Please design the upper body plate of a six-rotor drone, 200 a year. It closes six arm blocks from above and carries small electronics under a cover. All sizes are in mm from the plate's middle, nose to +y.

The blocks lie every 60 degrees from +x, centred at radius 81.5 (0 and 180 degrees) or 127.5 (the rest). In each, M4 screws come at ±22.5 along and ±24.5 across the arm, and two 4 mm dowels at ±24.5 across, each pushing or pulling with 1.6 kN. Posts take M3 screws at (0, ±148) and (±86, ±52).

A circuit board, 92 by 156 with 14 mm cut off its corners, must pass through the middle from above. Four rubber dampers with 7 mm necks button in at (±60, ±44). A receiver, 26 by 46, is taped on at y = 112, and a power module, 38 by 50, at y = -114. The cover leaves 230 by 340, tapering towards nose and tail.

Two needs compete here: a hatch for the circuit board, and enough metal round it for the arm blocks' dowels.

The hatch is 96 by 160 mm with cut corners, 2 mm clear of the board on each side. The nearest arm screws sit at x = 59, so almost 9 mm of metal remains between their holes and the hatch.

The plate is 2 mm aluminium 7075-T6. Each dowel bears on 4 x 2 mm, which makes 200 MPa at 1.6 kN. The outline is 220 by 324 mm and narrows between the arm blocks. Beyond the hatch it stays whole and gives the receiver and power module their places. Corners of outline and hatch have 10 mm radii, so no sharp notch starts a crack.

Laser cutting makes the outline, the hatch, the screw holes and the 7 mm damper holes. Only the twelve dowel holes are reamed, to 4.05 mm in a jig.

The model, in CadQuery:

```python
"""Top plate."""

import cadquery as cq

ARM_ANGLES = (0, 60, 120, 180, 240, 300)
CLEAR = {3: 3.4, 4: 4.5, 5: 5.5, 6: 6.6}
SIDE_ROOT_R, CORNER_ROOT_R = 53, 99
PLATE_T = 2
PLATE_CORNER = 10
TOP_OUTLINE = [(42, 162), (108, 122), (96, 64), (110, 40)]
HATCH = [(33, 80), (48, 65)]  # the distribution board passes through it
ROOT_SCREW_Y = 24.5
ROOT_FIRST = 6
ROOT_SPAN = 45
DOWEL_D = 4
DOWEL_SLIP = 0.05
POSTS = [(0, 148), (0, -148), (86, 52), (-86, 52), (86, -52), (-86, -52)]
DAMPER_NECK = 7
DAMPER_X, DAMPER_Y = 60, 44  # four of 0.7 N/mm under 135 g swing at 23 Hz, half the rotors' speed
BOTH = (1, -1)
ROOT_R = [SIDE_ROOT_R if a % 180 == 0 else CORNER_ROOT_R for a in ARM_ANGLES]


def mirrored(half):
    """An outline from its right half, which runs from +y to -y."""
    return [*[(-x, y) for x, y in half], *half[::-1]]


def four_fold(quarter):
    return mirrored([*quarter, *[(x, -y) for x, y in quarter[::-1]]])


def corners(x, y):
    return [(sx * x, sy * y) for sx in BOTH for sy in BOTH]


def position(loc, x, y):
    return (loc * cq.Location((x, y, 0))).toTuple()[0][:2]


ARMS = [cq.Location((0, 0, 0), (0, 0, 1), a) for a in ARM_ANGLES]
ROOT_CLAMPS = [arm * cq.Location((root + ROOT_FIRST + ROOT_SPAN / 2, 0, 0)) for arm, root in zip(ARMS, ROOT_R)]
ROOT_SCREWS = [position(clamp, x, y) for clamp in ROOT_CLAMPS for x, y in corners(ROOT_SPAN / 2, ROOT_SCREW_Y)]
ROOT_DOWELS = [position(clamp, 0, s * ROOT_SCREW_Y) for clamp in ROOT_CLAMPS for s in BOTH]
DAMPERS = corners(DAMPER_X, DAMPER_Y)

plate = (
    cq.Workplane("XY")
    .polyline(four_fold(TOP_OUTLINE)).close()
    .polyline(four_fold(HATCH)).close()
    .extrude(PLATE_T)
    .edges("|Z").fillet(PLATE_CORNER)
)

result = (
    plate.faces(">Z").workplane(origin=(0, 0, PLATE_T))
    .pushPoints(ROOT_SCREWS).hole(CLEAR[4])
    .pushPoints(POSTS).hole(CLEAR[3])
    .pushPoints(DAMPERS).hole(DAMPER_NECK)
    .pushPoints(ROOT_DOWELS).hole(DOWEL_D + DOWEL_SLIP)
)
```
